Please design the piece that joins a robot's tool face to a rotary air feed.

Robot side, Z = 0: ISO 9409-1-31.5-4-M5. That means a 40 mm face with a 20 H7 recess 6 mm deep, four M5 threads, 9 mm deep, on 31.5 mm at 45°, and a 5 mm pin at 0° on the same circle, which stands 4 mm out of the face.

Feed side, Z = 22: its face has a 30 mm centring bore 3.5 mm deep. Four long M5 screws come down through the feed on a 50 mm circle at 0°, 90° and so on. They reach 10 mm past its face, and must end in your part. The feed also has a 4 mm hole at radius 25 mm and 45°, to fix its angle.

A fixed bracket stands at radius 50 mm. The tool loads the joint with 206 N and 37 N m. Dust and splashes. 300 a year.

The two bolt patterns differ, so the piece is screwed down first through its own holes, and the feed's screws then end in it. It is a turned disc of 6061-T6, as every locating surface but the pins is concentric.

On the robot side a 19.96 mm spigot, 4 mm long, enters the recess. On the other a 29.96 mm pilot, 3 mm high, centres the feed. The M5 heads must disappear below the feed's face, so they sit in counterbores that start at the pilot's top and leave 13 mm under the head. Tipping about the edge of the 40 mm face, 37 N m pulls the most loaded screw with about 0.63 kN.

The outside is 63 mm, which leaves 4 mm of metal outside the M5 threads on the 50 mm circle. A pressed diamond pin at 45° sets the feed's angle without fighting the pilot.

The model, in OpenSCAD:

```openscad
// Adapter. It is drawn from the robot's wrist centre: the brief's Z = 0 lies at z = 85 here, and its Z = 22 at z = 107.

$fn = 192;
eps = 0.01;

flange_face = 85;  // from the wrist centre
lead_in = 0.5;
slip = 0.04;  // comes off a spigot's diameter
drill_point = 140;
pitch = 0.8;  // M5, ISO metric coarse
clear = 5.5;  // M5, ISO 273 medium
dowel_d = 4;
diamond_shank = 5;
diamond_seat = dowel_d - 0.02;

pilot_h = 4;
// ISO 9409-1-31.5-4-M5
iso_spigot = 20;
iso_pcd = 31.5;
adapter_d = 63;
feed_z = 107;
feed_pilot = 30;
feed_pilot_h = 3;
feed_pcd = 50;
feed_pin_angle = 45;

top_z = feed_z + feed_pilot_h;
screw_head = [9.5, 12];  // counterbore: diameter and depth

// Places children evenly around a bolt circle.
module circle_of(pcd, count, start = 0) {
    for (k = [0 : count - 1])
        rotate([0, 0, start + 360 * k / count])
            translate([pcd / 2, 0, 0])
                children();
}

// The hole cutters go down from z = 0.
module bore(d, depth) {
    translate([0, 0, -depth])
        cylinder(d = d, h = depth + eps);
}

module drilled(d, depth) {
    rotate_extrude()
        polygon([
            [0, eps],
            [d / 2, eps],
            [d / 2, -depth],
            [0, -depth - d / 2 / tan(drill_point / 2)]
        ]);
}

module tapped(d, depth) {
    bore(d, depth);
    drilled(d - pitch, depth + 2 * pitch);
}

module reamed(d, depth) {
    bore(d, depth);
    drilled(round((d - 0.2) * 10) / 10, depth + 1);
}

// A solid of revolution with a lead-in chamfer on both spigots and the flange's rim.
module adapter_body() {
    spigot_r = (iso_spigot - slip) / 2;
    pilot_r = (feed_pilot - slip) / 2;
    rim_r = adapter_d / 2;

    rotate_extrude()
        polygon([
            [0, flange_face - pilot_h],
            [spigot_r - lead_in, flange_face - pilot_h],
            [spigot_r, flange_face - pilot_h + lead_in],
            [spigot_r, flange_face],
            [rim_r - lead_in, flange_face],
            [rim_r, flange_face + lead_in],
            [rim_r, feed_z],
            [pilot_r, feed_z],
            [pilot_r, top_z - lead_in],
            [pilot_r - lead_in, top_z],
            [0, top_z]
        ]);
}

difference() {
    adapter_body();

    // counterbored screw holes to the robot's flange
    translate([0, 0, top_z])
        circle_of(iso_pcd, 4, 45) {
            drilled(clear, top_z + 0.5 - flange_face);
            bore(screw_head[0], screw_head[1]);
        }

    // tapped holes for the feed
    translate([0, 0, feed_z])
        circle_of(feed_pcd, 4)
            tapped(5, 13);

    // pin hole in the flange face
    translate([iso_pcd / 2, 0, flange_face])
        rotate([180, 0, 0])
            reamed(5.1, 5);

    // seat of the feed's diamond pin
    translate([0, 0, feed_z])
        circle_of(feed_pcd, 1, feed_pin_angle)
            reamed(diamond_seat, diamond_shank);
}
```
